The pin that does the pushing in a chain breaker is its wearing piece, so an owner must be able to change it with a standard spanner. From its seat on the flat, 8 mm tip of a push screw, it must reach 37.5 mm forward, and it is held by an M5 socket with full thread to 7.5 mm deep and a 5.4 mm mouth 1.6 mm deep; the bore around it is 8.5 mm wide for the first 6 mm ahead of the seat at full stroke, then narrows to a 4.1 mm guide that ends 10.7 mm ahead. It follows chain pins of 3.96 mm and upwards through their plates, starts up to 0.65 mm off centre on 4.45 mm pins and 0.9 mm on 3.96 mm ones, and can meet 10.6 kN if one sticks. Yearly need: 50,000, for damp garages.

A 3.96 mm hole limits the pin to 3.8 mm. At 10.6 kN that is 935 MPa in the body, so I use bearing steel 100Cr6, cold headed, hardened, ground and oiled. The tip tapers to 2.8 mm over 1.5 mm, which finds a 4.45 mm hole from 0.8 mm off centre. It carries 1,720 MPa there, so the tip is where I expect wear. A 3.96 mm hole it finds only from 0.58 mm off centre, 0.3 mm short of the need, and may then land on the plate. A tip thin enough, 2.1 mm, would carry 3,060 MPa, too much even for hardened 100Cr6, so no tip meets both needs and I keep this one. The lead engineer must choose: either the tool's instructions tell the owner to centre such a link by eye, through the hole where its pin leaves, before clamping it, or the tool isn't sold for chain with 3.96 mm pins. I advise the first.

A collar 7 mm across flats takes the thrust and the spanner. With the 2 mm cone that leads down to the pin, it fills 4.5 mm of the 6 mm of wide bore. The M5 stud is 7 mm long and only holds the pin on. It is to be drawn back softer after hardening, so that it does not snap.

At full stroke 26.8 mm stands out of the guide. With a free tip that would buckle at about 7 kN, so late in the stroke the pin depends on the chain to steady it.

The part in OpenSCAD (millimetres):

```openscad
// Push pin. Tapered tip, pin, collar and stud; the collar's seat is at z = 0.

$fn = 96;
eps = 0.01;

BOLT_LENGTH = 39;
HEX_HEIGHT = 12.5;
SCREW_LENGTH = 39;
PIN_D = 3.8;  // thinner than the 3.96 pin of 420 chain
PIN_TIP_D = 2.8;  // the taper finds the hole of a link that lies off centre, by up to 0.58 on 420 chain
PIN_LEAD = 1.5;
REACH = 25;  // beyond the front end of the bolt around the pin, which is 1.8 past the guide: through sealed 530 chain, up to 24 over its plates
COLLAR_AF = 7;  // takes the thrust, and a 7 mm spanner (ISO 272)
COLLAR_CORNERS = 7.8;
COLLAR_HEIGHT = 2.5;
ROOT_D = 6;  // cone from the collar down to the pin
ROOT_LENGTH = 2;
STUD_D = 5;  // M5
STUD_PITCH = 0.8;
STUD_LENGTH = 7;
STUD_NECK = 1.2;  // plain shank
STUD_R = 0.3;  // its fillet and the collar's edges
STUD_CHAMFER = 0.5;  // the tip
PIN_LENGTH = REACH + BOLT_LENGTH + HEX_HEIGHT - SCREW_LENGTH;  // from the collar's seat to the tip
ALLOWANCE = 0.08;  // off the pitch diameter of a rolled thread, for class 6g
STUD_BLANK = STUD_D - 0.65 * STUD_PITCH - ALLOWANCE;  // before rolling

tip = -PIN_LENGTH;

// Quarter-circle fillet as points, from angle a to angle b
function arc(centre, r, a, b, steps = 24) =
    [for (i = [0:steps]) let (t = a + (b - a) * i / steps) centre + r * [cos(t), sin(t)]];

module section() {
    polygon(concat(
        [
            [0, tip], [PIN_TIP_D / 2, tip], [PIN_D / 2, tip + PIN_LEAD],
            [PIN_D / 2, -COLLAR_HEIGHT - ROOT_LENGTH], [ROOT_D / 2, -COLLAR_HEIGHT]
        ],
        arc([COLLAR_CORNERS / 2 - STUD_R, -COLLAR_HEIGHT + STUD_R], STUD_R, -90, 0),
        arc([COLLAR_CORNERS / 2 - STUD_R, -STUD_R], STUD_R, 0, 90),
        arc([STUD_BLANK / 2 + STUD_R, STUD_R], STUD_R, 270, 180),
        [
            [STUD_BLANK / 2, STUD_NECK], [STUD_D / 2, STUD_NECK],
            [STUD_D / 2, STUD_LENGTH - STUD_CHAMFER],
            [STUD_D / 2 - STUD_CHAMFER, STUD_LENGTH], [0, STUD_LENGTH]
        ]
    ));
}

module pin() {
    rotate_extrude() section();
}

// Spanner flats
module flats() {
    cylinder(d = COLLAR_AF / cos(30), h = 2 * (PIN_LENGTH + eps), center = true, $fn = 6);
}

intersection() {
    pin();
    flats();
}
```
